This is the foot of a wheelchair's lift actuator: it houses two gears and hangs on the frame's pin.

Datum: pin axis; y up along the actuator, x towards the motor.
- Pin: 15 mm, in two flanged bushes of 17 mm outside diameter, which reach 8 mm into the eye; 24 mm between their flanges.
- Gears: 43 mm outside diameter on axes at x 0 and 41, from y 24.8 to 43.8.
- Bearing head above: joint face at y 44, covering x −32 to 66 and 48 mm wide, M4 threads at x −25 and 60, 18.5 mm off centre.
- An emergency crank of 8 mm hexagon enters from below on the motor's axis. Its tip goes into an 8.1 mm hexagon socket in the motor's gear, from y 24.8 to 29.8, and the middle of its grip is at y −189. A hand pushes it sideways with some 55 N, which must not reach the motor's shaft.
- A cover is screwed to the outer side; one of its M3 screws enters the case at x 20, y 31. Right and left actuators share this case, so both sides need the thread.
- Thrust: 1.7 kN. Quantity: 600 a year.

The case carries the actuator's whole thrust from the joint face to the pin, so I mill it from one 6061-T6 block, from both sides, and ream the eye in a jig.

The gears lie in two overlapping pockets of 44.5 mm, which gives 0.75 mm round the teeth. They are 22 mm deep over a 5 mm floor. At 48 mm wide, the thinnest wall beside them is 1.75 mm; the corners, where the screws run, stay solid.

The eye is 32 × 24 mm. The thrust presses its 17 mm bore on the two bushes with 1700 / (17 × 2 × 8) = 6 MPa, so its size comes from the bushes, not from strength.

For the crank, a 17 mm boss runs down beside the eye. Its bore, reamed to 9.3 mm and kept free of paint, just passes the hexagon's 9.24 mm corners and guides it over 38 mm.

So close a bore is needed to keep the hand's push off the motor's shaft, but isn't enough while the gear's socket is 8.1 mm wide. In a 9.5 mm bore the crank would have 0.13 mm of play each way but only 0.05 mm in the gear's 8.1 mm socket, so it would lean on the gear first, and its lever would turn 55 N into 55 × 173 / 43 = 220 N there. At 9.3 mm it has 0.03 mm each way, and its tip, 8 mm past the bore, strays by 0.03 + 8 × 0.06 / 38 = 0.04 mm. That nearly fills the socket's play, so I ask the gear's designer to open the socket to 8.4 mm across flats, which gives the crank 0.2 mm of play each way there. The case can shift by more than that, 0.25 mm, as its M4 screws pass through 4.5 mm holes. So a stepped plug that fits both bore and the opened socket centres it on the motor's gear while the screws are tightened; then the push ends in the case.

The model, in CadQuery:

```python
"""Gear case. The boss beside its eye guides the hand crank."""

import cadquery as cq

CLEAR = {3: 3.4, 4: 4.5, 5: 5.5, 6: 6.6, 8: 9, 10: 11}

PIN_D = 15
EYE_W = 24
CASE_W = 48
CASE_X = (-32, 66)
CASE_Y = (17, 44)
GEAR_FLOOR = 22
CASE_BOLTS = [(x, z) for x in (-25, 60) for z in (-18.5, 18.5)]
MODULE = 1
TEETH = 41
MOTOR_X = MODULE * TEETH
WINDER_GUIDE = 9.3  # reamed, free of paint: the crank leans here, not on the motor's gear, once that gear's socket is 8.4 wide and the case is centred on it
WINDER_BOSS = 17
COVER_BOLTS = [(20, 31), (-14, 48)]


def bore(at, diameter, depth, point=0.8):
    """The room that a drill leaves, from a spot on a face down along -z. point: the drill's share of the diameter, less than 1 under a thread."""
    radius, tip = diameter / 2, point * diameter / 2
    return (
        cq.Workplane("XZ", origin=at)
        .polyline([(0, 0), (radius, 0), (radius, -depth), (tip, -depth), (0, -depth - 0.3 * point * diameter)])
        .close()
        .revolve(360, (0, 0), (0, 1))
    )


EYE_R = 16

# sections across the actuator's axis
top = cq.Workplane("XZ", origin=(0, CASE_Y[1], 0))
base = cq.Workplane("XZ", origin=(0, CASE_Y[0], 0))

eye = base.rect(2 * EYE_R, EYE_W).extrude(CASE_Y[0] + EYE_R).edges("|Y").fillet(2)
winder_boss = base.pushPoints([(MOTOR_X, 0)]).circle(WINDER_BOSS / 2).extrude(CASE_Y[0] + EYE_R)

gear_room = top.circle((MODULE * (TEETH + 2) + 1.5) / 2).extrude(CASE_Y[1] - GEAR_FLOOR)
pin = cq.Workplane("XY").circle(PIN_D / 2 + 1).extrude(CASE_W / 2, both=True)
case_bolts = top.pushPoints(CASE_BOLTS).circle(CLEAR[4] / 2).extrude(30)
winder_guide = top.pushPoints([(MOTOR_X, 0)]).circle(WINDER_GUIDE / 2).extrude(CASE_Y[1] + EYE_R)
cover_bolt = bore((*COVER_BOLTS[0], CASE_W / 2), 3, 9)

case = (
    top.pushPoints([(sum(CASE_X) / 2, 0)])
    .rect(CASE_X[1] - CASE_X[0], CASE_W)
    .extrude(CASE_Y[1] - CASE_Y[0])
    .edges("|Y")
    .fillet(4)
    .union(eye)
    .union(winder_boss)
    .cut(gear_room.union(gear_room.translate((MOTOR_X, 0, 0))))
    .cut(pin)
    .cut(case_bolts)
    .cut(winder_guide)
    .cut(cover_bolt)
    .cut(cover_bolt.mirror("XY"))
)

result = case
```
